Design the sacrificial member of a robot's swivel stop, 400 a year. It turns freely on a 49.8 mm upright pin that stands on a flat seat, 266 mm from the swivel axis; the pin's head begins 40.5 mm above the seat. A 50 mm round dog on the turning turret runs on a 370 mm radius, from 8 to 49 mm above the seat. It must push the part aside and pass the half turn by about 2° in either direction. There the part comes to rest against one of two posts with 62 mm polyurethane sleeves, 246 mm from the pin and 47.6° to either side of the line from swivel axis through pin. A crash brings 9 kJ. The part must give way at 130 kN or less, before pin, dog and posts do, and be cheap to replace.

This part has to bend before anything round it does, so I want a ductile steel and a plain section. It is flame-cut from 40 mm plate of S235. Such plate may come more than 1 mm too thick, and the pin's head leaves only 0.5 mm of play. So the top of the hub is milled down to a thickness of 40 mm, in the setting that machines the 50 mm bore; all else stays as rolled and cut.

The arm is 45 mm wide. At full swing it lies 35° to the side, the dog touches it about 93 mm from the pin, and the post holds it at 240 mm. Its plastic modulus is 40 x 45² / 4 = 20,250 mm³. At a flow stress of about 330 MPa it yields at 6.7 kN m, which the dog reaches with 6.7 / 0.057 = 117 kN. The limit of 130 kN is reached at 130,000 x 57 / 20,250 = 366 MPa, and S235 has no upper limit on its yield. So the plate is picked by its certificate: the mean of yield and tensile strength may be 350 MPa at most, which leaves room for an arm that is a little too thick.

The bore is wider than the arm, so a hub of 40 mm radius surrounds it with 15 mm of steel, and 20 mm hollows lead from there into the arm. The rounded end runs 42 mm past the post's contact. Whether that keeps it on the post through the whole 9 kJ needs a crash test.

CAD program (CadQuery, mm):

```python
"""Stop lever."""

import math
import cadquery as cq

LEAD = 1  # chamfer at the mouth of a seat
DOG_D = 50
STOP_HUB = 40
STOP_WIDTH = 45
STOP_LENGTH = 260
STOP_T = 40


def belt(circles):
    """The outline that runs anticlockwise round circles (u, v, radius); a negative radius is a hollow."""
    spans = []
    for (ua, va, ra), (ub, vb, rb) in zip(circles, circles[1:] + circles[:1]):
        du, dv = ub - ua, vb - va
        way = math.atan2(dv, du) + math.asin((ra - rb) / math.hypot(du, dv))
        out_u, out_v = math.sin(way), -math.cos(way)
        spans.append(((ua + out_u * ra, va + out_v * ra), (ub + out_u * rb, vb + out_v * rb)))
    wire = cq.Workplane("XY").moveTo(*spans[0][0])
    for (_, end), (onward, _) in zip(spans, spans[1:] + spans[:1]):
        wire = wire.lineTo(*end).tangentArcPoint(onward, relative=False)
    return wire.close()


LEVER_OUTLINE = [(0, 0, STOP_HUB), (-STOP_WIDTH, STOP_WIDTH / 2 + 20, -20), (-STOP_LENGTH, 0, STOP_WIDTH / 2), (-STOP_WIDTH, -STOP_WIDTH / 2 - 20, -20)]

result = (
    belt(LEVER_OUTLINE)
    .extrude(STOP_T)
    .faces(">Z")
    .workplane(origin=(0, 0, STOP_T))
    .cskHole(DOG_D, DOG_D + 2 * LEAD, 90)
)
```
